Two small lasers project dots that give the scale in an underwater vehicle's pictures. They must stay parallel, 70 mm apart, on a deck rail that runs fore and aft. Each is a cylinder 15 mm across and 36 mm long, and weighs 12 g. The rail is a channel 42 mm wide, open at the top over 28 mm. Its floor lies 10 mm below its top edges and has an M3 thread on the centre line for this mount. A 2.4 mm cable also runs along the floor, close beside that thread, and must get past. Fitters should be able to take out one laser without disturbing the other. Expect sea water and 50 g knocks. The run is 1,000 a year.

Parallel beams decide the process: both 15.1 mm bores are machined from one side in one clamping. So the yoke is milled from 6061-T6, 12 mm thick, and anodised.

It is a T with a ring at each end. The stem is 12 mm wide and stands on the rail's floor, which leaves the cable a way past it. The bar crosses 0.1 mm above the rail's edges, so the yoke seats on the floor alone. One M3 screw goes down through the middle.

The bar is 2.4 mm thick. In a 50 g knock a laser and its ring, about 18 g, pull with 9 N at 29 mm: 9 x 29 / 11.5 = 23 MPa.

The rings have walls of 3 mm, enough for an M3 set screw from above, one for each laser. They hang 3.4 mm clear of the rail's sides, with the beams level with its top.

The model, in CadQuery:

```python
"""Laser yoke, drawn in its place on the vehicle: y runs aft and z up; the rail's floor is at z = 174, its M3 thread at x = 0, y = 98."""

import math

import cadquery as cq

SIDES = (1, -1)
DECK_RAIL_Z = 170
DECK_RAIL_H = 14
DECK_RAIL_FLOOR = 4
DECK = DECK_RAIL_Z + DECK_RAIL_FLOOR
LASER_X = 35
LASER_Z = 184
LASER_R = 7.5
YOKE_Y, YOKE_TOP, YOKE_RING_R = (92, 104), 186.5, 10.6

y = sum(YOKE_Y) / 2
length = YOKE_Y[1] - YOKE_Y[0]
underside = DECK_RAIL_Z + DECK_RAIL_H + 0.1


def ring_x(z):
    """Where the inboard side of the ring stands at height z."""
    return LASER_X - math.sqrt(YOKE_RING_R**2 - (z - LASER_Z) ** 2)


# One half: foot, arm and ring, with the inner corners rounded
half = (
    cq.Workplane("XZ", origin=(0, YOKE_Y[1], 0))
    .moveTo(0, DECK)
    .lineTo(6, DECK)
    .lineTo(6, underside)
    .lineTo(ring_x(underside), underside)
    .threePointArc((LASER_X + YOKE_RING_R, LASER_Z), (ring_x(YOKE_TOP), YOKE_TOP))
    .lineTo(0, YOKE_TOP)
    .close()
    .extrude(length)
    .edges("|Y")
    .filter(lambda e: 1 < e.Center().x < LASER_X - LASER_R - 1 and e.Center().z > LASER_Z + 0.05)
    .fillet(3.1)
)
yoke = half.mirror("YZ", union=True)

# Laser bores
bores = (
    cq.Workplane("XZ", origin=(0, YOKE_Y[1], 0))
    .pushPoints([(s * LASER_X, LASER_Z) for s in SIDES])
    .circle(LASER_R + 0.05)
    .extrude(length)
)

# Screw holes: one down to the rail, one in the top of each ring
rail_hole = cq.Workplane("XY", origin=(0, y, DECK)).circle(3.4 / 2).extrude(20)
ring_holes = (
    cq.Workplane("XY", origin=(0, y, LASER_Z))
    .pushPoints([(s * LASER_X, 0) for s in SIDES])
    .circle(3 / 2)
    .extrude(20)
)

result = yoke.cut(bores).cut(rail_hole).cut(ring_holes)
```
